Two upright rods stand on the plywood deck of a tracked carrier, with an inert mock-up fixed between them. Design the one-piece foot that holds all three.

Datum: the deck's surface, midway between the rods.
- Rods: 25.4 mm diameter, 172 mm apart, lower ends 25 mm up, tops 1,037 mm up. Each has a cross hole for an M5 screw, 109 mm up.
- The mock-up's flat plate sits 95 mm up, on two M5 screws 28 mm apart on the line of the rods. They reach 7.7 mm below that plate.
- The deck has eight holes for M6 screws: four on 280 x 110 mm and four on 134 x 110 mm.
- A rod may be pushed with 50 N at its top, from any side.
- Rain, mud and sun.
- 100 a year.

Sockets, ribs and an arch in one piece would need an expensive mould, and 100 a year does not repay it. I print it in PETG with thick walls, standing on its plate, with supports under the arch.

The base is 320 x 150 x 5 mm and takes all eight screws. Each rod enters a 33 mm socket with a 25.9 mm bore and is held over 94 mm, with the M5 screw 10 mm below the mouth. In a blind bore, rain that runs down the rod would stand up to 82 mm deep, as high as the M5 screw's hole, and might split the socket in frost. So a level 5 mm drain runs from the middle of each bore's floor out between two ribs. Its axis lies in the floor, 24.5 mm above the deck, so its lower half is a groove that passes under the rod's end.

A push at the top bends the foot across its printed layers, which is their weak direction. So 14 mm ribs spread from each socket almost to the plate's edges. At the plate a cross rib is 129 mm wide: 50 x 1,032 / (14 x 129² / 6) = 1.3 MPa. The thin socket wall above the ribs still needs a test.

An arched web, 28 mm wide, joins the sockets. Its level top at 95 mm seats the mock-up, with two 6 mm holes for melted-in M5 inserts.

The model, in OpenSCAD:

```openscad
// Upright foot.

$fn = 96;

eps = 0.01;

SIDES = [-1, 1];
CLEAR_5 = 5.5;
CLEAR_6 = 6.6;
LIFT = 15;
FOOT_LONG = 320;
FOOT_WIDE = 150;
FOOT_THICK = 5;
FOOT_BOLTS = [280, 110];
FOOT_ROUND = 12;
RIB_BOLT_STEP = 134;  // four more bolts, beside the cross ribs, hold a push on a rod
ROD_D = 25.4;
ROD_STEP = 172;
ROD_SEAT = 10;
ROD_BOLT_Z = 94;
SOCKET_D = 33;
SOCKET_HIGH = 104;
ROD_PLAY = 0.5;
DRAIN_D = 5;  // lets rain out of each socket, under the rod's end
RIB_REACH = 64;
RIB_HIGH = 84;
RIB_THICK = 14;
RIB_VALLEY = 12;
BRIDGE_TOP = 80;
BRIDGE_THICK = 14;
BRIDGE_WIDE = 28;
ARCH_RISE = 36;
SADDLE_SCREW_X = 14;
SADDLE_SCREW_D = 6;
SADDLE_SCREW_DEEP = 10;

function corners(long, wide) = [for (a = SIDES, b = SIDES) [a * long / 2, b * wide / 2]];

FOOT_HOLES = concat(corners(FOOT_BOLTS[0], FOOT_BOLTS[1]), corners(RIB_BOLT_STEP, FOOT_BOLTS[1]));
ROD_X = [-ROD_STEP / 2, ROD_STEP / 2];

top = SOCKET_HIGH + LIFT;
bridge = BRIDGE_TOP + LIFT;
rib = RIB_HIGH + LIFT;
bore_floor = ROD_SEAT - ROD_PLAY + LIFT;
neck = SOCKET_D / 2 - 3;
toe = RIB_REACH + 12;
half = ROD_STEP / 2;

module cross_rib() {
    rotate([90, 0, 90])
        linear_extrude(RIB_THICK, center = true)
            polygon([[-toe, -16], [toe, -16], [neck, rib], [-neck, rib]]);
}

module long_rib() {
    side = [[half + toe, -16], [half + neck, rib], [half - neck, rib - RIB_THICK]];
    rotate([90, 0, 0])
        linear_extrude(RIB_THICK, center = true)
            polygon(concat(
                side,
                [[0, RIB_VALLEY + LIFT / 2]],
                [for (i = [2:-1:0]) [-side[i][0], side[i][1]]]
            ));
}

module arched_bridge() {
    span = half - 4;
    springing = BRIDGE_THICK + ARCH_RISE;
    arch_r = (span * span + ARCH_RISE * ARCH_RISE) / (2 * ARCH_RISE);
    translate([0, 0, bridge])
        rotate([90, 0, 0])
            linear_extrude(BRIDGE_WIDE, center = true)
                difference() {
                    translate([-span, -springing])
                        square([2 * span, springing]);
                    translate([0, -BRIDGE_THICK - arch_r])
                        circle(arch_r, $fn = 360);
                }
}

module plate() {
    linear_extrude(FOOT_THICK)
        difference() {
            offset(FOOT_ROUND)
                square([FOOT_LONG - 2 * FOOT_ROUND, FOOT_WIDE - 2 * FOOT_ROUND], center = true);
            for (p = FOOT_HOLES)
                translate(p)
                    circle(d = CLEAR_6);
        }
}

module upper_body() {
    difference() {
        union() {
            for (x = ROD_X)
                translate([x, 0, 0]) {
                    translate([0, 0, -20])
                        cylinder(d = SOCKET_D, h = top + 20);
                    cross_rib();
                }
            long_rib();
            arched_bridge();
        }
        translate([-FOOT_LONG, -FOOT_WIDE, FOOT_THICK / 2 - 50])
            cube([2 * FOOT_LONG, 2 * FOOT_WIDE, 50]);
    }
}

module foot() {
    difference() {
        union() {
            upper_body();
            plate();
        }
        for (x = ROD_X) {
            translate([x, 0, bore_floor])
                cylinder(d = ROD_D + ROD_PLAY, h = top);
            // from the middle of the bore's floor, out between two ribs
            translate([x, 0, bore_floor])
                rotate([0, 90, x > 0 ? 45 : 135])
                    cylinder(d = DRAIN_D, h = SOCKET_D);
            translate([x, 0, ROD_BOLT_Z + LIFT])
                rotate([90, 0, 0])
                    cylinder(d = CLEAR_5, h = SOCKET_D + 2, center = true);
        }
        for (s = SIDES)
            translate([s * SADDLE_SCREW_X, 0, bridge - SADDLE_SCREW_DEEP])
                cylinder(d = SADDLE_SCREW_D, h = SADDLE_SCREW_DEEP + eps);
    }
}

foot();
```
